The forearm lies strapped in an aluminium trough for up to an hour, and this pad is all that is between skin and metal. It must come off by hand for cleaning, and stand sweat and disinfectant. Self-adhesive hook-and-loop tape holds it to the plate, and it also peels off to reach the screws.

The trough is 2.5 mm plate. Datum is the kink in its underside, plus toward the hand. A flat spine 20 mm wide runs from +75 to -82 mm, and behind the kink it falls 13 degrees. Two pairs of wings leave it, flat to 11 mm from the middle and then rising:
- front, +6 to +48 mm: rolled to 26 mm outside radius through 50 degrees, then 14 mm straight;
- rear, -25 to -75 mm: 50 mm radius through 36 degrees, then 14 mm straight.

Screws in the spine and eight rivets in the wings are flush with the inside. Plate edges are hard and must not be felt. The arm presses with up to 50 N on the rear wings. We build 150 machines a year, one pad each.

Hard edges and washing rule out a cut sheet, so I mould the pad in foam with a closed skin. It is poured in a two-part mould that parts round the rim. Nothing is sewn, so there is no seam to press on the arm or hold dirt.

The pad is 7 mm thick and follows the trough, blending from the narrow front curve to the wide rear one. Its back has a pocket 2 mm deep in the plate's shape. The plate sinks into it, which locates the pad and hides the edges. That leaves 5 mm of foam over the metal, and 4.2 mm at a shallow dimple above each rivet. Over the kink it is only 3.9 mm, as the pad bends there in a longer curve than the plate and dips 1.1 mm.

Closed, the hook-and-loop tape is about 2.5 mm thick, and on a plain floor it would lift the pad right out of the 2 mm pocket. So the pocket's floor has two recesses 2.5 mm deep, 18 mm wide and 22 mm long, on the spine's middle at +58 and -69 mm, clear of the screws. They take tape of 16 x 20 mm and leave 2.5 mm of foam over it.

It reaches 7 mm past the spine in front and 8 mm behind, and about 5 mm past the front wings' edges. Toward both ends it thins to 3 mm. The side rims are round. Between the wings it draws in to about 43 mm each side of the middle, measured round the trough.

CAD program (CadQuery, mm):

```python
"""Cradle pad."""

import math
import cadquery as cq

CRADLE_T = 2.5
SPINE = 11
WING_FLAT = 14
WING_CORNER = 5
CRADLE_NOSE, CRADLE_KINK_X, CRADLE_TAIL, DROOP, CRADLE_BEND_R = -36, -111, 82, 13, 2.5
FRONT_WING, REAR_WING = (6, 48, 27, 26, 50), (-75, -25, -49, 50, 36)
RIVET_PITCH = 19
RIVET_UP = 6.5
PAD_T, PAD_LIFT, PAD_BEND, DIMPLE, DIMPLE_DEPTH = 7, 0.5, 20, (1.5, 5, 2), 0.8
PAD_ROWS = [(82, 17, 3), (81, 21, 5.5), (78, 25, 7), (69, 31, 7), (57, 42, 7), (47, 49, 7), (27, 49, 7), (8, 48, 7), (-4, 40, 7), (-15, 49, 7), (-26, 58, 7),
            (-49, 59, 7), (-75, 58, 7), (-85, 55, 7), (-89, 50, 5.5), (-90, 46, 3)]
# Recesses for the hook-and-loop tape: places from the kink (+ toward the hand), length and width, depth over the plate
TAPE_PLACES, TAPE_ROOM, TAPE_DEPTH = (58, -69), (22, 18), 2.5


def polar(radius, degrees):
    return cq.Vector(radius * math.cos(math.radians(degrees)), radius * math.sin(math.radians(degrees)))


SLOPE = cq.Location((0, 0, 0), (0, 1, 0), -DROOP)
WINGS = [(FRONT_WING, cq.Location()), (REAR_WING, SLOPE)]


def spine_path(height):
    """The corners of the line from tail to nose, so high over the plate's underside."""
    end = polar(-CRADLE_TAIL, DROOP) + polar(height, DROOP + 90)
    return [(end.x, end.y), (-height * math.tan(math.radians(DROOP / 2)), height), (CRADLE_NOSE - CRADLE_KINK_X, height)]


def trough(across, radius, angle):
    """The point (y, z) and slope of the cradle's underside, so far from its middle."""
    slope = min(max(math.degrees((across - SPINE) / radius), 0), angle)
    beyond = across - SPINE - math.radians(slope) * radius
    return cq.Vector(SPINE, radius) + polar(radius, slope - 90) + polar(beyond, slope), slope


def wing_line(radius, angle, height):
    """Points along a wing's section, so high over its underside: middle, bend start, bend middle, bend end, tip."""
    bend = math.radians(angle) * radius
    points = []
    for across in (0, SPINE, SPINE + bend / 2, SPINE + bend, SPINE + bend + WING_FLAT):
        point, slope = trough(across, radius, angle)
        point += polar(height, slope + 90)
        points.append((point.x, point.y))
    return points


def wing_flat(wing, side):
    """Where a wing's straight part begins under its strap: y up the wing, z into the trough."""
    _, _, middle, radius, angle = wing
    point, _ = trough(SPINE + math.radians(angle) * radius, radius, angle)
    return cq.Location((middle, 0, 0), (0, 0, 1), 90 - 90 * side) * cq.Location((0, point.x, point.y), (1, 0, 0), angle)


TAB_PLACES = [tilt * wing_flat(wing, side) for wing, tilt in WINGS for side in (1, -1)]
RIVET_PLACES = [tab * cq.Location((x, RIVET_UP, CRADLE_T)) for tab in TAB_PLACES for x in (RIVET_PITCH / 2, -RIVET_PITCH / 2)]


def cradle_body(under=0.0):
    """The spine and its four wings; under makes it thicker below."""
    top, bottom = spine_path(CRADLE_T), spine_path(-under)
    kink_x, kink_z = top[1]
    body = (
        cq.Workplane("XZ")
        .polyline(top + bottom[::-1])
        .close()
        .extrude(SPINE - 1, both=True)
        .edges(cq.selectors.NearestToPointSelector((kink_x, 0, kink_z)))
        .fillet(CRADLE_BEND_R + CRADLE_T + under)
    )
    for (start, end, _, radius, angle), tilt in WINGS:
        low, high = wing_line(radius, angle, -under), wing_line(radius, angle, CRADLE_T)
        wing = (
            cq.Workplane("YZ", origin=(start, 0, 0))
            .moveTo(*low[0])
            .lineTo(*low[1])
            .threePointArc(low[2], low[3])
            .lineTo(*low[4])
            .lineTo(*high[4])
            .lineTo(*high[3])
            .threePointArc(high[2], high[1])
            .lineTo(*high[0])
            .close()
            .extrude(end - start)
            .faces(">Z")
            .edges("#X")
            .fillet(WING_CORNER)
            .mirror("XZ", union=True)
        )
        body = body.union(cq.Workplane(obj=wing.val().moved(tilt)))
    return body


def eased(rows, count):
    """Rows at even steps, on curves that pass through the given ones and never overshoot them."""
    steps = [math.dist(a, b) for a, b in zip(rows, rows[1:])]
    rates = [[(v - u) / h for u, v in zip(a, b)] for a, b, h in zip(rows, rows[1:], steps)]
    slopes = [rates[0], *([2 * p * q / (p + q) if p * q > 0 else 0 for p, q in zip(a, b)] for a, b in zip(rates, rates[1:])), rates[-1]]
    for i in range(count):
        s, k = i * sum(steps) / (count - 1), 0
        while k < len(steps) - 1 and s > steps[k]:
            s, k = s - steps[k], k + 1
        t, h = s / steps[k], steps[k]
        yield [(1 + 2 * t) * (1 - t) ** 2 * a + t * (1 - t) ** 2 * h * p + t * t * (3 - 2 * t) * b + t * t * (t - 1) * h * q
               for a, b, p, q in zip(rows[k], rows[k + 1], slopes[k], slopes[k + 1])]


def pad_stations():
    """For each section of the pad: its plane, its thickness, and the points and slopes of its middle line from rim to rim."""
    for along, half, thick in eased(PAD_ROWS, 48):
        bent = min(max(0.5 - along / (2 * PAD_BEND), 0), 1)
        setback = PAD_BEND * bent * (1 - bent)
        origin = polar(along, DROOP if along < 0 else 0) + cq.Vector(0, -setback * math.radians(DROOP) * min(bent, 1 - bent) / max(bent, 1 - bent))
        plane = cq.Plane((origin.x, 0, origin.y), xDir=(0, 1, 0), normal=(math.cos(math.radians(DROOP * bent)), 0, math.sin(math.radians(DROOP * bent))))
        share = min(max((FRONT_WING[0] - along) / (FRONT_WING[0] - REAR_WING[1]), 0), 1)
        share = share * share * (3 - 2 * share)
        radius, angle = (a + (b - a) * share for a, b in zip(FRONT_WING[3:], REAR_WING[3:]))
        line = []
        for k in range(-5, 6):
            point, slope = trough(half * abs(k) / 5, radius, angle)
            point += polar(PAD_LIFT + PAD_T / 2, slope + 90)
            line.append((cq.Vector(math.copysign(point.x, k), point.y), math.copysign(slope, k)))
        yield plane, thick, line


def pad_body():
    sections = []
    for plane, thick, line in pad_stations():
        above, below = ([point + polar(side * thick / 2, slope + 90) for point, slope in line] for side in (1, -1))
        ways = [polar(1, line[0][1]), polar(1, line[-1][1])]
        parameters = [k * (line[1][0] - line[0][0]).Length for k in range(len(line))]
        faces = [cq.Edge.makeSpline(points, tangents=ways, parameters=parameters, scale=False) for points in (above, below)]
        rims = [cq.Edge.makeThreePointArc(above[k], line[k][0] + way * (thick / 2), below[k]) for k, way in ((0, ways[0] * -1), (-1, ways[1]))]
        sections.append(cq.Wire.assembleEdges([faces[0], rims[1], faces[1], rims[0]]).moved(cq.Location(plane)))
    return cq.Solid.makeLoft(sections)


pad = cq.Workplane(obj=pad_body()).cut(cradle_body(under=2))

dimple = cq.Solid.makeCone(*DIMPLE)
for place in RIVET_PLACES:
    pad = pad.cut(cq.Workplane(obj=dimple.moved(place * cq.Location((0, 0, PAD_LIFT + PAD_T - CRADLE_T - DIMPLE_DEPTH)))))

recess = cq.Workplane("XY").box(*TAPE_ROOM, CRADLE_T + TAPE_DEPTH, centered=(True, True, False)).val()
for along in TAPE_PLACES:
    tilt = SLOPE if along < 0 else cq.Location()
    pad = pad.cut(cq.Workplane(obj=recess.moved(tilt * cq.Location((along, 0, 0)))))

result = pad
```
